- Left wall of a truck's control cabinet, which stands on posts before the mast.
- Datum: floor, and the cabinet's back; "ahead" is toward the door.
- Cabinet: 164 deep. Its sloping roof meets this wall at 1,669 and its sloping floor at 1,382.
- A post, 80 deep, stands inside the wall from 42 to 122 ahead, down to the chassis, whose side ends at 741. The wall covers it.
- A mast tie takes two M6 screws 127.5 behind the back, at 1,535 and 1,561. Welded frames may miss by 3 mm. A shim, 24 wide and 46 high with 6.6 holes for both screws, lies on each face of this wall there; the shims are 2 to 8 thick, in pairs that make 10.
- Door hinges: M5 screws 137.5 ahead, at 1,413, 1,447, 1,604 and 1,638.
- Emergency stop for a 22 mm hole: 61 ahead, at 1,459.
- Alarm speaker, 66 mm, 81 ahead at 1,582: M3 screws at ±35 x ±34.
- 200 a year.

Everything here lies in one plane, so the wall is a single flat sheet of 3 mm DC01 with no bends. A laser cuts the outline and most openings, the hinge holes are drilled, and the sheet is welded to back, roof and post.

Downward it narrows to a strip 88 wide, which covers the post and leaves 4 on each side for a weld. It ends at 745, clear of the chassis. Backward an ear, 100 high, reaches the mast tie. Its holes are Ø13 for M6 screws, so the ear can shift 3.5 each way before it is clamped. A screw's head, 10.5 across, would drop through them; the shims on both faces cover the holes and do the clamping.

In 3 mm an M5 thread has fewer than four turns, too few for a door that swings all day. The hinge holes are therefore 6.4, for pressed-in nuts.

The speaker sounds through four slanted slots, 6 wide, with its screws around them. The stop button gets a 22.5 hole. The edges are brushed and the sheet is powder coated with the cabinet.

The model, in FreeCAD:

```python
"""Hinge side. Drawn from the truck's origin: z = 0 is the floor, y = -498 is the cabinet's back, and ahead is -y. Its outside faces -x."""

import math
import FreeCAD as App
import Part
from FreeCAD import Vector

CLEAR = {3: 3.4, 4: 4.5, 5: 5.5, 6: 6.6, 8: 9, 10: 11, 12: 13.5, 16: 17.5}  # ISO 273 medium
EDGE_BREAK = 0.3  # large plates that a hand meets are brushed to this chamfer after cutting


def grid(us, vs):
    return [(u, v) for u in us for v in vs]


def pm(v):
    return (-v, v)


HALF, SIDE_T = 395, 8
INNER = HALF - SIDE_T
SIDE_TOP = 741
RAIL_D = 160
OUTER_Y = -283
OUTER_FRONT = OUTER_Y - RAIL_D / 2
TIE_T = 15
TIE_Z = 1498
TIE_H = 100
TIE_SCREWS = [TIE_Z + TIE_H / 2 + z for z in pm(13)]
CAB_T = 3
CAB_REAR = -498
CAB_FRONT = -662
CAB_TOP = 1725
CAB_CORNER = 56
EAR_HOLE = 13
POST_Y = -580
STOP_AT, SPEAKER_AT, SPEAKER_HOLES = (-559, 1459), (-579, 1582), grid(pm(35), pm(34))
HINGE_AT = (-INNER - 6, -663.5)
HINGE_Z = (1430, 1621)
HINGE_HOLES = (28, -14)
BUTTON_HOLE = 22.5


def sin(a):
    return math.sin(math.radians(a))


def cos(a):
    return math.cos(math.radians(a))


def outline(*points):
    """A face in the YZ plane through corners (y, z), or (y, z, radius) where the corner is rounded."""
    corners = []
    for k, p in enumerate(points):
        here = Vector(0, p[0], p[1])
        if len(p) < 3 or not p[2]:
            corners.append([here])
            continue
        a, b = [(Vector(0, q[0], q[1]) - here).normalize() for q in (points[k - 1], points[(k + 1) % len(points)])]
        half = a.getAngle(b) / 2
        reach = p[2] / math.tan(half)
        middle = here + (a + b).normalize() * (p[2] / math.sin(half) - p[2])
        corners.append([here + a * reach, middle, here + b * reach])
    edges = []
    for this, after in zip(corners, corners[1:] + corners[:1]):
        if len(this) == 3:
            edges.append(Part.Arc(*this).toShape())
        if (after[0] - this[-1]).Length > 1e-5:
            edges.append(Part.LineSegment(this[-1], after[0]).toShape())
    return Part.Face(Part.Wire(edges))


def slot(a, b, width):
    """A round-ended slot between two centres."""
    u = (b - a).normalize() * (width / 2)
    v = Vector(0, -u.z, u.y)
    return Part.Face(Part.Wire([
        Part.LineSegment(a - v, b - v).toShape(),
        Part.Arc(b - v, b + u, b + v).toShape(),
        Part.LineSegment(b + v, a + v).toShape(),
        Part.Arc(a + v, a - u, a - v).toShape(),
    ]))


def plate(face, t):
    """Extrudes a face in the YZ plane to thickness t, half to each side."""
    return face.translated(Vector(-t / 2, 0, 0)).extrude(Vector(t, 0, 0))


def holes(d, points):
    return [Part.makeCylinder(d / 2, 2 * CAB_T, Vector(-CAB_T, y, z), Vector(1, 0, 0)) for y, z in points]


def break_edges(sheet, t, size):
    """Chamfers the cut edges on both sides of a sheet t thick, all but the round holes."""
    edges = [e for e in sheet.Edges if abs(abs(e.CenterOfMass.x) - t / 2) < 0.01 and not e.isClosed()]
    return sheet.makeChamfer(size, edges)


def hinge_holes(leaf):
    return [(HINGE_AT[1] + HINGE_HOLES[leaf], z + dz) for z in HINGE_Z for dz in pm(17)]


y0, y1, foot, top = POST_Y - 44, POST_Y + 44, SIDE_TOP + 4, CAB_TOP - CAB_CORNER  # it ends above the chassis' side
side = plate(outline((y0, foot), (y1, foot), (y1, 1245, 20), (CAB_REAR, 1288, 20), (CAB_REAR, TIE_Z), (OUTER_FRONT + 4, TIE_Z, 3), (OUTER_FRONT + 4, TIE_Z + TIE_H, 3),
                     (CAB_REAR, TIE_Z + TIE_H), (CAB_REAR, top), (CAB_FRONT, top), (CAB_FRONT, 1288, 20), (y0, 1245, 20)), CAB_T)

cuts = holes(EAR_HOLE, grid([OUTER_FRONT - TIE_T / 2], TIE_SCREWS))
cuts += holes(BUTTON_HOLE, [STOP_AT])
cuts += holes(6.4, hinge_holes(0))
cuts += holes(CLEAR[3], [(SPEAKER_AT[0] + y, SPEAKER_AT[1] + z) for y, z in SPEAKER_HOLES])
for off, half in ((-20, 13), (-7, 24), (7, 24), (20, 13)):
    middle = Vector(0, *SPEAKER_AT) + Vector(0, sin(50), -cos(50)) * off
    run = Vector(0, cos(50), sin(50)) * half
    cuts.append(plate(slot(middle - run, middle + run, 6), 2 * CAB_T))

side = side.cut(cuts)
result = break_edges(side, CAB_T, EDGE_BREAK)
Part.show(result)
```
